**Background:** a microscope's fine-focus shaft runs through the hollow coarse drive and ends in a plastic knob on each side. This hub joins knob to shaft. Distances are outward from the coarse knob's outer face.

**Requirements**
- Shaft: plain, 2.5 mm diameter, ending at 11 mm.
- Coarse knob: a 4.8 mm centre hole. Gears inside it end 3.4 mm behind the face.
- Right side: a spring washer, 10 mm bore and 12.6 mm outside, works at a height of 1 mm between coarse knob and hub, with 7 N. Left side: no washer; the hub is drawn against the coarse knob and turns on it.
- Fine knob: 15 mm bore, from 5 to 11 mm. A 2 mm hole in its side, at 8 mm, lets a key through to the bore.
- Torque stays under 10 N mm. The knob must not wobble visibly.
- Removable for service.
- 4,000 a year, both sides alike.

With only 10 N mm to pass on, a single M3 set screw on the plain shaft is enough, and it comes loose for service. It lies under the fine knob, in line with the knob's 2 mm hole: it goes in before the knob is pressed on, and its 1.5 mm key reaches it through that hole. What matters more is wobble, so the hub should hold as much shaft as it can. I add a 4.5 mm tail that reaches 3 mm into the coarse knob and stops 0.4 mm short of the gears. The 2.55 mm bore is then 14 mm long, 5.6 shaft diameters.

A 9.8 mm step centres the washer on the right. It is 0.8 mm high, 0.2 less than the washer's working height, so it stays clear there. On the left, where there is no washer, the same step bears on the coarse knob.

The 15.1 mm body is knurled and pressed into the plastic. I turn it in 6061, with the bore reamed.

The model, in FreeCAD:

```python
"""Fine hub. Z points outward; the coarse knob's outer face is at z = 56."""

import FreeCAD as App
import Part
from FreeCAD import Vector

X = Vector(1, 0, 0)
Z = Vector(0, 0, 1)
PITCH = {2: 0.4, 2.5: 0.45, 3: 0.5, 4: 0.7, 5: 0.8}

FINE_D = 2.5
COARSE_Y = (33.5, 56)
FINE_HUB_D = 15
FINE_Y = 57
FINE_END = FINE_Y + 10


def turned(points, base, axis):
    """A round piece from a closed profile in the XZ plane, turned about the axis through base."""
    corners = [Vector(x, 0, z) for x, z in points]
    profile = Part.Face(Part.makePolygon(corners + corners[:1]))
    return profile.revolve(base, axis, 360)


# Square corners are broken.
edge = 0.3
bottom = COARSE_Y[1] - 3
step = COARSE_Y[1] + 0.2
bore_r = (FINE_D + 0.05) / 2
neck_r = 4.5 / 2
collar_r = 9.8 / 2
hub_r = (FINE_HUB_D + 0.1) / 2

blank = turned([
    (bore_r + edge, bottom),
    (neck_r - edge, bottom),
    (neck_r, bottom + edge),
    (neck_r, step),
    (collar_r - edge, step),
    (collar_r, step + edge),
    (collar_r, FINE_Y),
    (hub_r - edge, FINE_Y),
    (hub_r, FINE_Y + edge),
    (hub_r, FINE_END - edge),
    (hub_r - edge, FINE_END),
    (bore_r + edge, FINE_END),
    (bore_r, FINE_END - edge),
    (bore_r, bottom + edge),
], Vector(0, 0, 0), Z)

# M3 tapped hole from the side, with a drill point at its end
tap = 3
tap_depth = 6.5
d = tap - PITCH[tap]
depth = 7.2
x = -FINE_HUB_D / 2
z = FINE_Y + 7

hole = turned([
    (x - 0.5, z),
    (x - 0.5, z + tap / 2),
    (x + tap_depth, z + tap / 2),
    (x + tap_depth, z + d / 2),
    (x + depth, z + d / 2),
    (x + depth + 0.3 * d, z),
], Vector(x, 0, z), X)

result = blank.cut(hole)
Part.show(result)
```
